In a fishing reel's aluminium side plate, this piece guides the end of the pinion and carries the cap that brakes the free spool. Heights are outward from the plate's inner face.

- The plate has a boss 16.5 mm across, 3.5 mm through.
- Pinion tail: hardened steel, 6.44 mm, reaching 6.0 mm, and up to 8.85 when the spool is freed. The pinion's teeth then come within 0.85 mm of the plate's inner face.
- Side load on the tail about 470 N at the greatest drag, while turning.
- A 3 mm push rod through the pinion ends at 11.3 mm. The cap presses on it through a disc 11 mm across and must be free to tighten by a few tenths.
- Cap: inside thread M12 x 0.75 from 6.8 to 11.6 mm, below that a smooth 12.6 mm bore down to 4.1. Its setting must not drift.
- Salt water and grease. Yearly need: 30,000.

A steel tail turning under load wants bronze, and the cap wants a thread that stands up to years of use, so one turned piece of phosphor bronze does both. Bore, thread and knurled seat are cut in one chucking and stay true to each other. Over the 5.8 mm of tail that bears in the bore, 470 N is about 12 MPa.

The seat is knurled to 13.06 mm for a 13 mm hole and pressed in from inside. A flange 0.6 mm thick stops against the plate's inner face: it takes the cap's pull and stays clear of the teeth.

A groove 11 mm across holds an 11 x 1 mm O-ring. In the cap's 12.6 mm bore it has 0.8 mm of room, so it is squeezed by a fifth and holds the cap by friction. The M12 x 0.75 thread starts above it and ends 0.8 mm short of the rod's tip, so the disc meets the rod first. Tin plating separates bronze from aluminium in salt water.

The model, in FreeCAD:

```python
"""Cap bush. Knurled in the plate; it carries the pinion's tail, and its flange takes the cap's pull.

z points outward; the plate's inner face is at z = 16.5.
"""

import FreeCAD as App
import Part
from FreeCAD import Vector

WALL = 2
KNURLED = 0.06
DOME_Z = 18.5
CAP_BOSS_Z = 20
DOG_Z = -6.2
DOG_L = 2
ROD_L = 32
TIP_Z = DOG_Z + DOG_L + ROD_L
CAP_THREAD = 12
BUSH_D = 13
BUSH_Z = 15.9
SEAL_Z = 21.9
TAIL_D = 6.5

bore, seat, thread, top, roof = TAIL_D / 2, (BUSH_D + KNURLED) / 2, CAP_THREAD / 2, TIP_Z - 0.8, DOME_Z - WALL

points = [
    (bore + 0.3, BUSH_Z), (seat + 1, BUSH_Z), (seat + 1, roof), (seat, roof), (seat, CAP_BOSS_Z - 0.2),
    (thread + 0.2, CAP_BOSS_Z + 0.3), (thread + 0.2, SEAL_Z - 0.65), (5.5, SEAL_Z - 0.65), (5.5, SEAL_Z + 0.65),
    (thread, SEAL_Z + 0.65), (thread, top - 0.5), (thread - 0.5, top), (bore, top), (bore, BUSH_Z + 0.3),
]
profile = Part.makePolygon([Vector(x, 0, z) for x, z in points + points[:1]])

result = Part.Face(profile).revolve(Vector(0, 0, 0), Vector(0, 0, 1), 360)
Part.show(result)
```
